- Carries the sensors that count a small gearmotor's turns, and feeds the motor's current through a plug.
- Datum: the wheel axle, seen on the motor's flat back face; y up, x across, in mm.
- Motor rear shaft: 1.5 in diameter, at y 20.75.
- A magnet disc, 9.5 in diameter, sits on that shaft with its near face 3.1 behind the motor. Two Hall sensors, about 1.1 high, must fit in front of it.
- Motor tabs: at x ±7, y 20.75, each 1.6 high, 0.4 thick and 2.6 long, to be soldered.
- Right-angle header: six 0.64 square pins at 2.54 pitch, row at y 14.5, centred on x 0. It plugs straight down into a socket whose top is at y 10.5.
- The motor is 20 wide and its top is at y 26.5; stay within that outline.
- Current: up to 1.8 A with the motor stalled.
- Two a year.

The motor's own tabs can hold this board, so it needs no screws. It is FR4, 1.6 mm thick, and lies flat on the motor's back. That leaves 3.1 - 1.6 = 1.5 mm to the magnet disc, enough for the Hall sensors, and 1 mm of each tab stands through for solder.

The tab slots are 2.2 x 0.8 mm, so the board can shift a little before soldering. The shaft's hole is 2.4 mm, which leaves 0.45 mm all round, and the turning shaft doesn't rub. The header's holes are 1 mm for pins that measure 0.9 mm across their corners.

The outline is 18.8 x 14.4 mm. It stays inside the motor's width, and its lower edge at y 10.8 clears the socket by 0.3 mm, so the header seats fully. Beside each tab slot 2 mm of board remains. The corners are rounded to 1.5 mm.

CAD program (CadQuery, mm):

```python
"""Encoder board. About the axle: y points up, and the Hall sensors' side faces the magnet disc."""

import cadquery as cq

SIDES = (1, -1)  # towards +x, towards -x
CASE_TOP = 26.5
CAN_H = 11.5
ROTOR_Z = CASE_TOP - CAN_H / 2
MOTOR_TAB = (7, 1.6, 0.4, 2.6)  # from the middle, wide, thick, long
PCB_T = 1.6
PITCH = 2.54
PIN_HOLE = 1
ENCODER_PINS = 6
ENCODER_Y, ENCODER_Z, ENCODER_CORNER, ENCODER_BORE, ENCODER_SLOT = 9.4, (10.8, 25.2), 1.5, 2.4, (2.2, 0.8)
ENCODER_ROW_Z = 14.5


def both(x, y):
    return [(side * x, y) for side in SIDES]


holes = (
    cq.Workplane("XY")
    .pushPoints([(0, ROTOR_Z)])
    .circle(ENCODER_BORE / 2)
    .pushPoints(both(MOTOR_TAB[0], ROTOR_Z))
    .slot2D(*ENCODER_SLOT, angle=90)
    .center(0, ENCODER_ROW_Z)
    .rarray(PITCH, PITCH, ENCODER_PINS, 1)
    .circle(PIN_HOLE / 2)
    .extrude(PCB_T)
)

board = (
    cq.Workplane("XY")
    .center(0, sum(ENCODER_Z) / 2)
    .rect(2 * ENCODER_Y, ENCODER_Z[1] - ENCODER_Z[0])
    .extrude(PCB_T)
    .edges("|Z")
    .fillet(ENCODER_CORNER)
    .cut(holes)
)

result = board
```
